- Connects the earth terminal in a valve's cable plug to the earth blade on the coil, each time the plug is pushed on.
- Datum: the plug's axis, and z up from its foot.
- Wire clamp: a brass block whose flat outer face is 5.7 mm from the axis, from z = 8.75 to 12.25 and over 6 mm wide. The contact is fixed to it for good.
- Blade: 2.8 mm wide and 0.5 mm thick, with its outer face 4.95 mm from the axis. It comes up from below to z = 7, and a plastic wall backs its inner face.
- Contact force: about 3 N, on the outer face near z = 3.
- Room: plastic floor at z = 1.2, a channel 2.6 mm wide beside the clamp, and the cover's wall 6.5 mm from the axis. The cable enters above z = 13.7.
- No current flows except in a fault, until the machine's fuse opens.
- 200,000 a year, for 0 to 50 °C.

This is a leaf spring and a conductor in one, so I choose phosphor bronze strip, stamped and bent in a progressive die. The strip is 0.3 x 2.4 mm, narrower than both blade and channel.

The top 3.5 mm lies flat on the clamp for laser welding; tinning follows. It ends level with the clamp, 1.45 mm below the cable entry.

Below the clamp the strip runs free for 5.8 mm to a knee, which stands 0.34 mm into the blade's path. With I = 2.4 x 0.3³ / 12 = 0.0054 mm⁴, the force is 3 x 110,000 x 0.0054 x 0.34 / 5.8³ = 3.1 N. Strip of 0.4 mm would press with over 7 N. The bending stress is 3.1 x 5.8 / 0.036 = 500 MPa, which calls for spring temper.

The knee is bent to 0.9 mm inside, so the blade slides on a round back. Below it a toe 1.5 mm high slopes away at 35 degrees. Its end stands 0.4 mm clear of the blade's face, so the rising blade pushes the spring aside and does not butt against it.

The model, in FreeCAD:

```python
"""Earth contact. x = 0 is the middle of the strip's flat part, 5.85 mm from the plug's axis, and +x points to that axis.
z counts from the plug's foot."""

import FreeCAD as App
import Part
from FreeCAD import Vector
from math import cos, radians, sin, tan

CLAMP_H = 3.5
CLAMP_Z = 10.5
CONTACT_T = 0.3
CONTACT_W = 2.4
CONTACT_R = 0.9
CONTACT_TOP = CLAMP_Z + CLAMP_H / 2
KNEE_Z = 4.8
KNEE, KNEE_L, TOE_L = radians(35), 2.3, 1.7  # the knee stands 0.3 into the blade, and presses with 3 N
KNEE_TIP = (KNEE_L * sin(KNEE), KNEE_Z - KNEE_L * cos(KNEE))
LEAF = [(0, KNEE_Z), KNEE_TIP, (KNEE_TIP[0] - TOE_L * sin(KNEE), KNEE_TIP[1] - TOE_L * cos(KNEE))]
EARTH_CONTACT_LINE = [(0, CONTACT_TOP), *LEAF]  # ends below the cable entry
line = EARTH_CONTACT_LINE
thickness = CONTACT_T
radius = CONTACT_R
width = CONTACT_W

# from the middle line to the +x face of the strip, mitred at the bends
half = thickness / 2
mitres = [
    Vector(half, 0, 0),
    Vector(half, 0, half * tan(KNEE / 2)),
    Vector(half / cos(KNEE), 0, 0),
    Vector(half * cos(KNEE), 0, -half * sin(KNEE)),
]
front = [Vector(x, 0, z) + m for (x, z), m in zip(line, mitres)]
back = [Vector(x, 0, z) - m for (x, z), m in zip(line, mitres)]

profile = Part.Face(Part.makePolygon(front + back[::-1] + front[:1]))
profile.translate(Vector(0, -width / 2, 0))
strip = profile.extrude(Vector(0, width, 0))


def edges_at(shape, points):
    """The edges across the strip that have their middle at one of the points."""
    return [e for e in shape.Edges if any((e.CenterOfMass - p).Length < 1e-4 for p in points)]


# inside and outside of the two bends
strip = strip.makeFillet(radius, edges_at(strip, [front[1], back[2]]))
strip = strip.makeFillet(radius + thickness, edges_at(strip, [back[1], front[2]]))

result = strip
Part.show(result)
```
